Shaft of a small brushless motor that drives a drone's propeller directly.
- Datum: the motor's foot face, z up along the axis.
- Two ball bearings, 4 mm bore and 4 wide, start at z = 0.5 and 12.6. Their inner rings are 5.6 mm across. The rotor must slide in by hand, with about 0.1 mm of end float.
- A rotor hub with a 5.5 mm bore sits from z = 19.8 to 22.5 and must not turn on the shaft.
- The propeller rests on the hub: 5 mm bore, 7.5 thick. An M5 lock nut 6.2 mm high clamps it.
- From below, an M2 × 5 screw and a 5 mm washer keep the rotor in.
- Load: 8 N upward and 0.10 N m, at 25,000 rpm; crashes strike the propeller.
- 8,000 a year, used outdoors.

Bearings, hub and propeller must share one axis, so this is one turned piece in stainless 420, hardened, then ground on the journal and the hub seat.

The journal is 3.99 mm, which slides through both bearings. It ends at z = 0.4, 0.1 mm below the lower bearing; the washer tightens against the shaft and leaves that as float.

Above the upper bearing a 7 mm collar carries the hub. Its nose narrows to 5.4 mm, so it touches only the inner ring. The hub seat is 5.53 mm, a press of 0.03 mm. The nut squeezes propeller and hub against the collar, and friction carries the torque.

The 5 mm shank stays plain up to z = 27.5, which centres the propeller on a smooth face; M5 thread follows to 36.3. The M2 thread is 6 mm deep in an 8 mm hole. The top has a 2 mm bore, 8 deep.

The model, in CadQuery:

```python
"""Motor shaft."""

import cadquery as cq

BEARING_ID = 4
END_FLOAT = 0.1
JOURNAL_D = BEARING_ID - 0.01  # ground to 4 g6: the rotor slides into both bearings, and out again, by hand
LOWER_BEARING_Z, TUBE_TOP = 0.5, 16.6
SHAFT_END = LOWER_BEARING_Z - END_FLOAT
BELL_CEILING = 19.8
SEAT_Z = 22.5
SHAFT_SEAT_D, SHAFT_PRESS = 5.5, 0.03
COLLAR_D, COLLAR_NOSE_D, COLLAR_NOSE_H = 7, 5.4, 0.6
PROP_SHAFT_D = 5
SHAFT_TOP = 36.3
SHAFT_HOLLOW_D, SHAFT_HOLLOW_DEPTH = 2, 8
RETAINER_D = 2
RETAINER_THREAD, RETAINER_DRILL = 6, 8


def shaft_profile():
    journal, seat, stud = JOURNAL_D / 2, (SHAFT_SEAT_D + SHAFT_PRESS) / 2, PROP_SHAFT_D / 2
    return [(journal - 0.3, SHAFT_END), (journal, SHAFT_END + 0.3), (journal, TUBE_TOP), (COLLAR_NOSE_D / 2, TUBE_TOP), (COLLAR_NOSE_D / 2, TUBE_TOP + COLLAR_NOSE_H),
            (COLLAR_D / 2, TUBE_TOP + 2 * COLLAR_NOSE_H), (COLLAR_D / 2, BELL_CEILING), (seat, BELL_CEILING), (seat, SEAT_Z - 0.5), (stud, SEAT_Z - 0.1),
            (stud, SHAFT_TOP - 0.5), (stud - 0.5, SHAFT_TOP)]


shaft = (
    cq.Workplane("XZ")
    .polyline([(0, SHAFT_END), *shaft_profile(), (0, SHAFT_TOP)])
    .close()
    .revolve(360, (0, 0), (0, 1))
)
hollow = cq.Workplane("XY", origin=(0, 0, SHAFT_TOP)).circle(SHAFT_HOLLOW_D / 2).extrude(-SHAFT_HOLLOW_DEPTH)
retainer = cq.Workplane("XY", origin=(0, 0, SHAFT_END))
thread = retainer.circle(RETAINER_D / 2).extrude(RETAINER_THREAD)
drill = retainer.circle(1.6 / 2).extrude(RETAINER_DRILL)

result = shaft.cut(hollow).cut(thread).cut(drill)
```
